A robot joint has a hollow motor shaft that turns 160 times faster than the output. This part turns with the output, passes through that shaft, shields the cable in it and carries the output's angle to a sensor at the far end.

Heights from the floor of the seat in the output hub:
- Hub seat: 30 mm bore, 9 mm deep; the floor has a 26 mm opening for the cable.
- Motor shaft: bore 36 mm, ends at 184.5 mm. It must never touch.
- Magnetic ring: bore 30 mm, 2 mm thick, its lower face at 185 mm.
- Steady bearing: 30 × 37 × 4 mm, from 188.2 mm.
- Circuit board above: opening 31 mm, underside at 192.5 mm.
- Cable: 10 mm, threaded through with its ends bare.
- Loads: only the bearing's drag.
- 80 pieces a year.

The load is almost nothing. What matters is running true over 192.5 mm, so that the magnetic ring shows the output's angle and the tube stays off the fast shaft.

It is turned from 6061 with a 26 mm bore, the same as the opening in the hub, so the cable meets no step. The middle is 32 mm across and leaves 2 mm all round in the shaft's bore.

Both ends are turned down to 29.98 mm. The lower seat is 10 mm long and is bonded in the hub, where the tube stands on the floor. The upper one starts at 185 mm; its shoulder sets the ring's height, half a millimetre beyond the end of the shaft. The steady bearing slides on the same seat, and the tube ends level with the board's underside.

The walls are 3 mm in the middle and 2 mm at the seats. Edges are broken so that bearing and ring start easily. The bore's upper edge is rounded to 0.5 mm, because the cable comes out there and twists: a 0.3 mm chamfer would leave two corners of 135° to rub on it. Between the rounding and the broken edge outside, 1.19 mm of the end face stays flat.

The part in FreeCAD (millimetres):

```python
"""Large cable tube. It stands on the floor of the hub's seat at z = -18.5, so the brief's heights are z + 18.5."""

import FreeCAD as App
import Part
from FreeCAD import Vector
from math import hypot

SEAT = 0.02  # bearing seats and ground rods, under size
EDGE = 0.3  # broken edge
CABLE_EDGE = 0.5  # radius where the cable comes out and twists
SEAM = 1  # running gap between two links
BEARING_WIDTH = 7
SPRING_GAP = 1
SEAL_WIDTH = 4
OUTPUT_RING = 2
RIDE = 0.5


class JointSize:
    """A size of joint, with the heights at which its parts are stacked."""

    def __init__(self, **given):
        self.band = given["band"]
        self.spline_z, self.spline_h, self.ring_h = given["spline_z"], given["spline_h"], given["ring_h"]
        self.brim, self.flange, self.shield = given["brim"], given["flange"], given["shield"]
        self.stator_h, self.low_post = given["stator_h"], given["low_post"]
        self.tube_d, self.tube_wall, self.tube_seat = given["tube_d"], given["tube_wall"], given["tube_seat"]
        self.hub_z = -SEAM - self.band - 1
        self.ring_z = self.spline_z + self.spline_h
        self.brim_z = self.ring_z + self.ring_h
        self.motor_z = self.brim_z + self.brim
        self.seat_z = self.motor_z + self.flange
        self.front_bearing_z = self.seat_z + SPRING_GAP
        self.stator_z = self.front_bearing_z + BEARING_WIDTH + 3
        self.back_z = self.stator_z + self.stator_h + 3
        self.brake_z = self.back_z + self.shield
        self.head_z = self.brake_z + self.low_post
        self.shaft_end = self.head_z - 2 * RIDE - OUTPUT_RING
        self.board_z = self.head_z + 5


LARGE = JointSize(
    band=18,
    spline_z=-5, spline_h=17,
    ring_h=30, brim=4, flange=8,
    stator_h=54,
    shield=12,
    tube_d=32, tube_wall=3, tube_seat=30,
    low_post=35)


def chamfered(points):
    """An outline whose corners (u, v, size) are broken."""
    out = []
    for before, here, after in zip(points[-1:] + points[:-1], points, points[1:] + points[:1]):
        if len(here) == 2:
            out.append(here)
            continue
        for other in (before, after):
            share = here[2] / hypot(other[0] - here[0], other[1] - here[1])
            out.append((here[0] + (other[0] - here[0]) * share, here[1] + (other[1] - here[1]) * share))
    return out


def half_section(points):
    """The face (radius, z) that a round part is revolved from."""
    corners = [Vector(r, 0, z) for r, z in chamfered(points)]
    return Part.Face(Part.makePolygon(corners + corners[:1]))


def turned(section):
    return half_section(section).revolve(Vector(0, 0, 0), Vector(0, 0, 1), 360)


def nose_seal_z(j):
    return j.spline_z - SEAL_WIDTH - 0.5


def cable_tube_section(j):
    """Turned at both ends: for the hub, and for the output encoder's ring and the bearing beside it."""
    r, seat, bore, low, front = j.tube_d / 2, (j.tube_seat - SEAT) / 2, j.tube_d / 2 - j.tube_wall, j.hub_z + 1.5, nose_seal_z(j) + 1
    return [(bore, low), (seat, low, EDGE), (seat, front), (r, front), (r, j.shaft_end + RIDE), (seat, j.shaft_end + RIDE), (seat, j.board_z, EDGE), (bore, j.board_z)]


def make_cable_tube(j):
    """The bore's upper edge is rounded for the cable."""
    tube = turned(cable_tube_section(j))
    top = [e for e in tube.Edges if abs(e.CenterOfMass.z - j.board_z) < 1e-4]
    return tube.makeFillet(CABLE_EDGE, [min(top, key=lambda e: e.Length)])


j = LARGE

result = make_cable_tube(j)
Part.show(result)
```
